- Holds a motor's supply terminals. Datum: on its underside, below the middle of the lid; x runs rearward.
- Stands on a flat that runs along x, 58 mm wide across y, over a 30 mm lead hole at (6, 0). M5 threads at (-23, ±19) and (35, ±19) hold it; an earth screw goes in at (35, 0).
- Gaskets below and under the lid are 1.5 thick, the lower to be squeezed to 1.25.
- Lid: four M4 screws on a 98 square.
- Inside: terminal board, 80 x 30, from y = 14 to 44, on M4 at (-31.5, 33) and (39.5, 33), seat 17 high, tops at 51; brake terminal on M3 at (-24, 0) and earth on M5 at (-11, -24), seats 14 high. A grommet with a 24 mm groove takes a 4 mm floor.
- Two M25 x 1.5 cable entries on the -y side, 40 apart, 29.5 high; glands 34 across, bevelled over a height of 0.6 down to a collar 30 across and 2 high.
- IP54; 3,000 a year; at most 70 high.

The box is mostly thin wall with many bosses, which die casting makes in one shot. I use A380 with 3 mm walls and 3.5° of draft, and then only drill and tap the bosses and mill the cable entries.

The box is 109 square at the rim, as the board alone is 80 long, and 52 high, 1 above the studs. It stands on a plinth, 86 x 76 and 11 high, and widens above it. Only the middle of the plinth rests on the motor's flat.

Three millimetres hold barely two turns of an M25 x 1.5 thread. Behind the entries the wall is therefore thickened, and about 4.3 mm remains after the gland seats are milled flat. The seats lie 52.0 from the middle. At 52.3 the drafted wall would fall behind their plane below z = 16, which would leave a gap of up to 0.1 mm under the lower edge of each gland's collar; at 52.0 the cutter still takes 0.2 there. The seats are 32 wide, so that the glands' bevels clear the wall above by 0.2; at 31 wide less than 0.1 would be left.

Round each screw in the floor a 9 mm foot stands 1.25 below the underside. The screws pull metal onto metal, and the gasket is squeezed by 17% whatever the torque. The feet also give the earth screw a firm seat. Lid bosses grow out of the corners, and the inner bosses rise to each terminal's own height.

The part in FreeCAD (millimetres):

```python
"""Terminal box."""

import FreeCAD as App
import Part
from FreeCAD import Vector
from math import radians, tan

DRAFT = 1.5
TAP_RUN, DRILL_RUN = 2, 4  # pitches by which a thread and its hole pass the screw's tip
PITCH = {3: 0.5, 4: 0.7, 5: 0.8, 6: 1, 8: 1.25, 10: 1.5, 12: 1.75}
CLEARANCE = {3: 3.4, 4: 4.5, 5: 5.5, 6: 6.6}
LEAD_WAY_X = 91
GASKET_GAP = 1.25
BOX_FOOT_D = 9
BOX_X = 85
BOX_W, BOX_H, BOX_R, BOX_DRAFT, BOX_WALL, BOX_FLOOR = 109, 52, 7, 3.5, 3, 4
PLINTH_AT, PLINTH, PLINTH_H, PLINTH_R = (LEAD_WAY_X - BOX_X, 0), (86, 76), 11, 8
BOX_SCREW, BOX_SCREW_GRID = (5, 14), (58, 38)
LID_SCREW, LID_SCREW_GRID, LID_BOSS_R = (4, 16), 98, 6.5
LID_H = 15.5
LID_SEAT = 3
LID_CBORE = (9, 7)
GLAND_THREAD, GLAND_SPACING, GLAND_H, GLAND_SEAT, GLAND_SEAT_D = (25, 1.5), 40, 29.5, 52, 32  # the seats cut into the drafted wall all round
GLAND_PAD = (76, 47.3, 46)  # length, inner face and height of the thick wall behind the glands
GROMMET = (20, 24, 29, 2)  # bore, groove, lips and their thickness
BOARD_AT = (4, 33)
BOARD_Z = 17
BOARD_SCREW = (4, 12)
BOARD_SCREW_SPAN = 71
BOARD_FOOT = 5
LUG_T = 1
BLOCK_AT = (-24, 0)
BLOCK_SCREW = (3, 10)
EARTH_AT, EARTH_SCREW, BOSS_H, LOCK_WASHER = (-11, -24), (5, 10), 14, (5.3, 10, 0.6)
BOND_AT = (PLINTH_AT[0] + BOX_SCREW_GRID[0] / 2, 0)


def grid_of(length, width):
    return [(i * length / 2, j * width / 2) for i, j in ((-1, -1), (1, -1), (1, 1), (-1, 1))]


def lean(height, angle=DRAFT):
    return height * tan(radians(angle))


def depths(screw, grip):
    """Depth of the thread and of the drilled hole for a screw that first passes grip of other pieces."""
    size, length = screw
    return length - grip + TAP_RUN * PITCH[size], length - grip + DRILL_RUN * PITCH[size]


def rounded_rectangle(length, width, radius, at, z):
    """A closed wire at height z, centred on at."""
    x, y = length / 2, width / 2
    cx, cy = x - radius, y - radius
    middle = Vector(at[0], at[1], z)

    def line(x1, y1, x2, y2):
        return Part.makeLine(middle + Vector(x1, y1, 0), middle + Vector(x2, y2, 0))

    def corner(i, j, start):
        return Part.makeCircle(radius, middle + Vector(i * cx, j * cy, 0), Vector(0, 0, 1), start, start + 90)

    return Part.Wire([
        line(-cx, -y, cx, -y), corner(1, -1, 270),
        line(x, -cy, x, cy), corner(1, 1, 0),
        line(cx, y, -cx, y), corner(-1, 1, 90),
        line(-x, cy, -x, -cy), corner(-1, -1, 180),
    ])


def drafted_block(length, width, radius, z, end, angle, at=(0, 0)):
    """A rounded block of the given size at z that narrows towards the height end."""
    inset = lean(abs(end - z), angle)
    return Part.makeLoft([
        rounded_rectangle(length, width, radius, at, z),
        rounded_rectangle(length - 2 * inset, width - 2 * inset, radius - inset, at, end),
    ], True, True)


def edges_at(shape, z):
    """The edges that lie flat at height z."""
    return [e for e in shape.Edges if abs(e.BoundBox.ZMin - z) < 0.01 and abs(e.BoundBox.ZMax - z) < 0.01]


def tapped_hole(size, thread, drilled):
    """A blind tapped hole from z = 0 downward: the thread, the core hole and the drill's point."""
    core = (size - PITCH[size]) / 2
    point = lean(core, 20)
    hole = Part.makeCylinder(size / 2, thread, Vector(0, 0, -thread))
    drill = Part.makeCylinder(core, drilled, Vector(0, 0, -drilled))
    tip = Part.makeCone(0, core, point, Vector(0, 0, -drilled - point))
    return hole.multiFuse([drill, tip]).removeSplitter()


BOX_PLACES = [(PLINTH_AT[0] + x, y) for x, y in grid_of(*BOX_SCREW_GRID)]
FLOOR_PLACES = [*BOX_PLACES, BOND_AT]
LID_PLACES = grid_of(LID_SCREW_GRID, LID_SCREW_GRID)
BOARD_PLACES = [(BOARD_AT[0] + way * BOARD_SCREW_SPAN / 2, BOARD_AT[1]) for way in (-1, 1)]
GLAND_PLACES = (-GLAND_SPACING / 2, GLAND_SPACING / 2)
WASHERS = {5: (5.3, 10, 1), 6: (6.4, 12, 1.6)}  # ISO 7089
EARTH_GRIP = LOCK_WASHER[2] + LUG_T + WASHERS[5][2]
BOX_HOLES = [  # size, thread and hole depth, height of the boss, places
    (LID_SCREW[0], depths(LID_SCREW, LID_H - LID_CBORE[1] - LID_SEAT + GASKET_GAP), BOX_H, LID_PLACES),
    (BOARD_SCREW[0], depths(BOARD_SCREW, BOARD_FOOT), BOARD_Z, BOARD_PLACES),
    (BLOCK_SCREW[0], depths(BLOCK_SCREW, BOARD_FOOT), BOSS_H, [BLOCK_AT]),
    (EARTH_SCREW[0], depths(EARTH_SCREW, EARTH_GRIP), BOSS_H, [EARTH_AT]),
]


def foot(d):
    """Stands below z = 0, as high as the squeezed gasket."""
    return Part.makeCone(d / 2 - 0.1, d / 2, GASKET_GAP, Vector(0, 0, -GASKET_GAP))


def terminal_box_body():
    body = drafted_block(BOX_W, BOX_W, BOX_R, BOX_H, PLINTH_H, BOX_DRAFT)
    body = body.makeFillet(2, edges_at(body, PLINTH_H))
    plinth = drafted_block(*PLINTH, PLINTH_R, PLINTH_H, 0, BOX_DRAFT, PLINTH_AT)
    body = body.fuse(plinth).removeSplitter()
    # the inner corner where the plinth meets the underside of the box
    corner = [
        e for e in edges_at(body, PLINTH_H)
        if abs(e.CenterOfMass.x - PLINTH_AT[0]) < PLINTH[0] / 2 + 0.1
        and abs(e.CenterOfMass.y - PLINTH_AT[1]) < PLINTH[1] / 2 + 0.1
    ]
    body = body.makeFillet(0.8, corner)
    feet = [foot(BOX_FOOT_D).translated(Vector(x, y, 0)) for x, y in FLOOR_PLACES]
    return body.multiFuse(feet).removeSplitter()


def terminal_box_casting():
    ledge, w = PLINTH_H + BOX_WALL, BOX_WALL
    room = drafted_block(BOX_W - 2 * w, BOX_W - 2 * w, BOX_R - w, BOX_H, ledge, BOX_DRAFT)
    room = room.makeFillet(1, edges_at(room, ledge))
    for at in grid_of(LID_SCREW_GRID + 10, LID_SCREW_GRID + 10):
        room = room.cut(drafted_block(2 * LID_BOSS_R + 11, 2 * LID_BOSS_R + 11, LID_BOSS_R + 0.5, ledge, BOX_H, DRAFT, at))
    room = room.cut(drafted_block(GLAND_PAD[0], 20, 3, ledge, GLAND_PAD[2], DRAFT, (0, -GLAND_PAD[1] - 10)))
    well = drafted_block(PLINTH[0] - 2 * w, PLINTH[1] - 2 * w, PLINTH_R - w, ledge, BOX_FLOOR, BOX_DRAFT, PLINTH_AT)
    well = well.makeFillet(1.5, edges_at(well, BOX_FLOOR))
    room = room.fuse(well).removeSplitter()
    # the bosses stay standing in the room
    for size, _, height, places in BOX_HOLES[1:]:
        for x, y in places:
            room = room.cut(Part.makeCone(size + lean(height - BOX_FLOOR), size, height - BOX_FLOOR + 1, Vector(x, y, BOX_FLOOR - 1)))
    casting = terminal_box_body().cut(room)
    for d, places, height in ((CLEARANCE[BOX_SCREW[0]], FLOOR_PLACES, BOX_FLOOR + GASKET_GAP), (GROMMET[1], [PLINTH_AT], BOX_FLOOR)):
        for x, y in places:
            casting = casting.cut(Part.makeCone(d / 2, d / 2 + lean(height, 2), height, Vector(x, y, BOX_FLOOR - height)))
    return casting.removeSplitter()


part = terminal_box_casting()
for size, (thread, drilled), height, places in BOX_HOLES:
    for x, y in places:
        part = part.cut(tapped_hole(size, thread, drilled).translated(Vector(x, y, height)))
for d, seat, length in ((GLAND_SEAT_D, GLAND_SEAT, 5), (GLAND_THREAD[0], GLAND_PAD[1] - 2, 10)):
    for x in GLAND_PLACES:
        part = part.cut(Part.makeCylinder(d / 2, length, Vector(x, -seat, GLAND_H), Vector(0, -1, 0)))

result = part.removeSplitter()
Part.show(result)
```
